In a drone's granule spreader, product falls past a motor onto a spinning disc. Cover the motor, and carry the gate and its servo. 3,000 a year.

Datum: the top of the motor's plate, on the shaft's axis.
- Motor: 70 mm across, 42 mm high, with an 8 mm shaft rising through the top.
- Gate: bore 13.3 mm, hub 18 mm across, from z = 74 to 82; it turns 86°. A fixed deck lies at z = 82.5.
- Ports above: radii 18 to 50 mm, 80° wide, centred on +x and -x.
- Servo: body 40.4 x 20 mm, output at (0, 50), ears seated at z = 55.5, with holes at x = -34.85 and 14.65, y = 45 and 55. Peak torque 2 N m.
- Plate holes of 3.2 mm: radius 47.5 at 60°, 41.5 at 240° and 300°.
- Outer housing: inside radius 90.6 mm at z = 0, 72.6 mm at the deck.
- Leads leave toward +y, near z = 20.
- Wet, abrasive fertiliser.

Cover, gate bearing and servo seat must line up, so I make them one moulding. Glass-filled nylon resists fertiliser and holds self-tapping screws.

Under the ports the roof slopes at about 46°, steep enough for granules to slide off instead of heaping on the motor. The walls are 2 mm, growing to about 3 mm where the roof meets the neck, with about 1 mm of room round the motor.

The roof ends in a neck 13 mm across. The gate turns on it and rests on the shoulder at z = 74. The neck is bored to about 9 mm, so the shaft passes without rubbing, and it stops 0.5 mm below the deck.

The servo stands in a hollow tower at +y, largely between the two ports. The tower's rounded corners stay inside the tapering housing. Bosses under its ears take the screws and pass the servo's torque into the walls.

Three bosses at the foot take screws from below, where no granules lie. Everything draws along the axis except a 10 mm hole for the leads, which is drilled.

The model, in CadQuery:

```python
"""Motor hood. The top of the motor's plate, the brief's z = 0, lies at z = 184 here."""

import math
import cadquery as cq

DRAFT = 1
RIB_DRAFT = 0.6
WALL_ROUND = 0.5
DECK_Z = 269.5
DECK_T = 3
CONE_Z = 184
GATE_Z = DECK_Z - DECK_T - 0.5
SERVO_AT, SERVO_Z, SERVO_EARS = (0, 50), 239.5, [(x, y) for x in (-34.85, 14.65) for y in (5, -5)]  # standard servo, holes 49.5 x 10
DISC_MOTOR, JOURNAL_D, JOURNAL_Z, HOOD_WALL = (70, 42), 13, 258, 2
SPIDER_LEGS = (60, 120, 240, 300)
SPREADER_PORT_Z = 204


def polar(r, angle):
    return r * math.cos(math.radians(angle)), r * math.sin(math.radians(angle))


def tan(angle):
    return math.tan(math.radians(angle))


def outline(points):
    """A polygon with round corners; a point's third number is its own radius."""
    flat = cq.Sketch().polygon([p[:2] for p in points + points[:1]])
    for p in points:
        if len(p) > 2:
            flat = flat.vertices(cq.selectors.NearestToPointSelector((*p[:2], 0))).fillet(p[2]).reset()
    return flat


def bosses(spots, d, z0, z1, draft=0):
    """Round bosses from z0 to z1; with draft they narrow toward z1."""
    high = abs(z1 - z0)
    one = cq.Solid.makeCone(d / 2, d / 2 - high * tan(draft), high, cq.Vector(0, 0, 0), cq.Vector(0, 0, z1 - z0))
    return cq.Workplane("XY", origin=(0, 0, z0)).pushPoints(spots).eachpoint(lambda loc: one.moved(loc), True)


def turned(profile):
    """Revolves the (radius, z) profile about z."""
    return cq.Workplane("XZ").placeSketch(outline(profile)).revolve(360, (0, 0, 0), (0, 1, 0))


def tower(by, top):
    """The servo's tower up to top, its walls moved in by the given amount."""
    plan = cq.Sketch().rect(62 - 2 * by, 40 - 2 * by).vertices().fillet(5 - by)
    return (
        cq.Workplane("XY", origin=(-10, SERVO_AT[1] - 6, CONE_Z))
        .placeSketch(plan)
        .extrude(top - CONE_Z, taper=DRAFT)
    )


HOOD_SCREWS = [polar(47.5, SPIDER_LEGS[0]), *(polar(41.5, a) for a in SPIDER_LEGS[2:])]

# Sheds the granules past the motor; its neck is the gate's journal, and its tower the servo's seat.
r, eaves, neck = DISC_MOTOR[0] / 2 + 1, CONE_Z + DISC_MOTOR[1] + 1, JOURNAL_D / 2
ears = [(x, y + SERVO_AT[1]) for x, y in SERVO_EARS]

hood = turned(
    [(0, CONE_Z), (r + HOOD_WALL + 0.7, CONE_Z), (r + HOOD_WALL, eaves + 1, 3), (neck + 2.5, JOURNAL_Z), (neck, JOURNAL_Z), (neck - 0.08, GATE_Z), (0, GATE_Z)]
).union(tower(0, SERVO_Z))

# inside corners between the tower's walls and the hood
hood = (
    hood.edges(cq.selectors.BoxSelector((-31, 23.9, CONE_Z + 1), (21.1, 33, SERVO_Z - 0.5)))
    .filter(lambda e: e.geomType() != "LINE")
    .fillet(WALL_ROUND * HOOD_WALL)
    .union(bosses(HOOD_SCREWS, 7, CONE_Z, CONE_Z + 9, DRAFT))
)

room = tower(HOOD_WALL, SERVO_Z - 2.5).faces(">Z").edges().fillet(WALL_ROUND * HOOD_WALL)
cavity = (
    turned([(0, CONE_Z), (r + 0.7, CONE_Z), (r, eaves, 1), (neck - 1.9, JOURNAL_Z), (neck - 2, GATE_Z), (0, GATE_Z)])
    .union(room)
    .cut(bosses(ears, 7.6, SERVO_Z - 2.5, SERVO_Z - 8, DRAFT))
)

servo_opening = (
    cq.Workplane("XY", origin=(-10.1, SERVO_AT[1], SERVO_Z - 2.5))
    .box(40.9, 20.5, 2.5, centered=(True, True, False))
    .edges("|Z")
    .fillet(1)
)
lead_way = cq.Workplane("ZX", origin=(0, SERVO_AT[1], SPREADER_PORT_Z - 4)).circle(5).extrude(20)  # way for the leads

result = (
    hood.cut(cavity)
    .cut(servo_opening)
    .cut(bosses(ears, 2.7, SERVO_Z, SERVO_Z - 8, -RIB_DRAFT))
    .cut(bosses(HOOD_SCREWS, 2.4, CONE_Z, CONE_Z + 9, -RIB_DRAFT))
    .cut(lead_way)
)
```
